Rear housing of a five-pole 16 A plug: the hand holds it, the cable leaves through it, and a socket's lid locks on it. Datum: plug mouth, z toward the cable, y up.

- The front shroud, 56.6 mm across at its end, reaches z 42, with an O-ring (53 inside, 1.5 thick) in a 1.15 mm step. Screws 2.9 x 16 come through it at x ±21, y 3, from z 45.5 to 55.5.
- Five terminals stand on a carrier plate 48 mm across, z 42 to 44.5, which is notched round the screws. Evenly spaced from the bottom, they reach z 60.7 and, at their screw heads, 21.5 mm from the axis. A 3.1 mm notch at the plate's bottom can key them.
- With the plug home, the socket rim is at z 37: 60.9 across, its keyway wall reaching y −35.4.
- The lid pivots at y 40, z 23. Its hook sweeps a 65.7 mm radius and pulls with 120 N.
- Cable: 11.2 to 14.4 mm. A 29.2 mm clamping collet and a 23.6 mm seal sit at z 106, under a nut threaded 36 x 2.

Outdoor use, 20,000 a year.

The grip encloses live terminals and takes knocks, so it is moulded in PA6 V0. Split cavities form the lug and outside thread; two slides form the inside from both ends.

The front collar has a 32 mm radius and covers the socket rim. A bump at the bottom reaches 37 mm and covers the keyway wall. Inside, a shoulder presses the O-ring, two bosses take the screws, and a rib keys the terminals.

The lug rises as a ramp from z 71 to a crest at y 38, so the lid climbs it as the plug goes in. Its rear face at z 87 is 64 mm from the pivot, just inside the hook's sweep, so the hook drops behind it. The lug is hollow to avoid a thick lump.

The 36 mm neck has a 30.4 mm bore. A 2.5 mm ledge with a 15.5 mm hole supports seal and collet and passes the thickest cable. Two ribs stop the collet from turning.

The model, in CadQuery:

```python
"""Plug grip."""

import cadquery as cq
from math import atan2, degrees, hypot, radians, tan

draft = 1
slope = tan(radians(0.6))  # draft of bores, barrels and posts
gate_room = 0.6  # left free in front of a gate's stub
small_pilot = 2.3
engage = 37
shroud_d = 56.1
plate_t = 2.5
carrier_d = 48
rib_w = 2.8
collar_r = 32
waist_r = 26.5
waist_z = 62
grip_r = 22.5
grip_end = 96
bump_y, bump_r, bump_l = 31, 6, 3
lug_w, lug_y, lug_top, lug_z = 5.5, 38, 2, 87
lug_from, lug_sweep = 71, 100
plug_screws = [(side * 21, 3) for side in (-1, 1)]  # 3 off the middle, to clear the live terminals
pin_seat = engage + 2 * plate_t
boss_d = 5.5
boss_z = pin_seat + 3.6
oring_bore = 53
oring_room = 1.15
neck_d = 36
neck_l = 18.5
collet_z = 106
cable_hole = 15.5


def revolved(*profile):
    """A solid of revolution about z, from (radius, z) corners."""
    return cq.Workplane("XZ").polyline(profile).close().revolve(360, (0, 0, 0), (0, 1, 0))


def post(d, root, tip):
    """A drafted post or core pin, d across at its root."""
    return revolved((0, root), (d / 2, root), (d / 2 - abs(tip - root) * slope, tip), (0, tip))


def block(plane, centre, w, h, length, angle):
    """A drafted block, w by h at its root; a negative angle widens it."""
    narrowing = 2 * abs(length) * tan(radians(angle))
    return (
        cq.Workplane(plane, origin=centre)
        .rect(w, h)
        .workplane(offset=length)
        .rect(w - narrowing, h - narrowing)
        .loft()
    )


neck_end, neck_bore = grip_end + neck_l, neck_d - 5.6
collet_key_r = neck_bore / 2 - 1.7


def grip_room():
    """The shroud's seat, the room for the cores between two screw bosses, a rib that keys the carrier, and the seal's ledge."""
    mouth_r, seat_r = shroud_d / 2 + 0.5, oring_bore / 2 - 1.2
    room = revolved((0, engage), (mouth_r, engage), (mouth_r - 0.1, pin_seat), (seat_r, pin_seat), (waist_r - 2.1, waist_z - 2),
                    (grip_r - 2.2, waist_z), (grip_r - 2.7, grip_end - 3), (neck_bore / 2 + 0.2, grip_end - 2.5), (neck_bore / 2, collet_z - plate_t),
                    (cable_hole / 2, collet_z - plate_t), (cable_hole / 2, collet_z), (0, collet_z))
    room = room.rotate((0, 0, 0), (0, 0, 1), 45).union(
        cq.Workplane("XY", origin=(0, mouth_r - 0.2, engage))
        .rect(5, 2 * gate_room)
        .extrude(pin_seat - oring_room - engage, taper=draft)
    )
    for x, y in plug_screws:
        web = block("XY", (hypot(x, y) + 4, 0, boss_z), 6, 3.6, waist_z - boss_z, -0.6)
        boss = post(boss_d + 2 * slope * (grip_end - boss_z), grip_end, boss_z)
        pilot = post(small_pilot + 0.15, boss_z, waist_z - 2)
        room = (
            room.cut(web.rotate((0, 0, 0), (0, 0, 1), degrees(atan2(y, x))))
            .cut(boss.translate((x, y, 0)))
            .union(pilot.translate((x, y, 0)))
        )
    return room.cut(block("XY", (0, -carrier_d / 2 - 1.2, pin_seat + 0.3), rib_w, 5.6, waist_z - pin_seat, -0.6))


def neck_room():
    """The collet's seat, with two ribs that keep it from turning."""
    ribs = (
        cq.Workplane("XY", origin=(0, 0, collet_z))
        .pushPoints([(0, collet_key_r + 2), (0, -collet_key_r - 2)])
        .rect(rib_w, 4)
        .extrude(5, taper=draft)
    )
    return post(neck_bore, neck_end, collet_z).cut(ribs)


# Lug for a socket's lid: a hollow ramp that rises from the grip without a step
foot, crest = (grip_r - 0.6, lug_from), (lug_y, lug_z - lug_top)
lug = (
    cq.Workplane("YZ")
    .polyline([crest, (lug_y, lug_z - 0.3), (foot[0], lug_z), foot])
    .radiusArc(crest, lug_sweep)
    .close()
    .extrude(lug_w, both=True)
    .intersect(block("XZ", (0, grip_r - 1, lug_z - 10), lug_w, 24, grip_r - 2 - lug_y, draft))
    .cut(block("XZ", (0, lug_y, lug_z - lug_top - 8), lug_w - 3.1, 16, lug_y - grip_r - 0.6, draft))
    .cut(cq.Workplane("XY", origin=(0, lug_y, lug_z)).box(lug_w - 3.1, 2, 4 * lug_top))
)

outline = cq.Face.makeFromWires(
    cq.Workplane("XZ")
    .polyline([(collar_r, engage + bump_l), (collar_r, engage), (0, engage), (0, neck_end), (neck_d / 2, neck_end),
               (neck_d / 2, grip_end), (grip_r - 0.3, grip_end - 0.3), (grip_r + 0.1, waist_z + 1.5), (waist_r, waist_z)])
    .radiusArc((collar_r, engage + bump_l), -90)
    .close()
    .val()
)
outline = outline.fillet2D(1, [v for v in outline.Vertices() if v.X > neck_d / 2 + 1])

grip = (
    cq.Workplane("XZ")
    .add(outline.outerWire())
    .toPending()
    .revolve(360, (0, 0, 0), (0, 1, 0))
)
bump = cq.Workplane("XY", origin=(0, -bump_y, engage + 0.3)).circle(bump_r).extrude(bump_l - 0.5)
grip = grip.union(bump).union(lug).cut(grip_room()).cut(neck_room())

result = grip
```
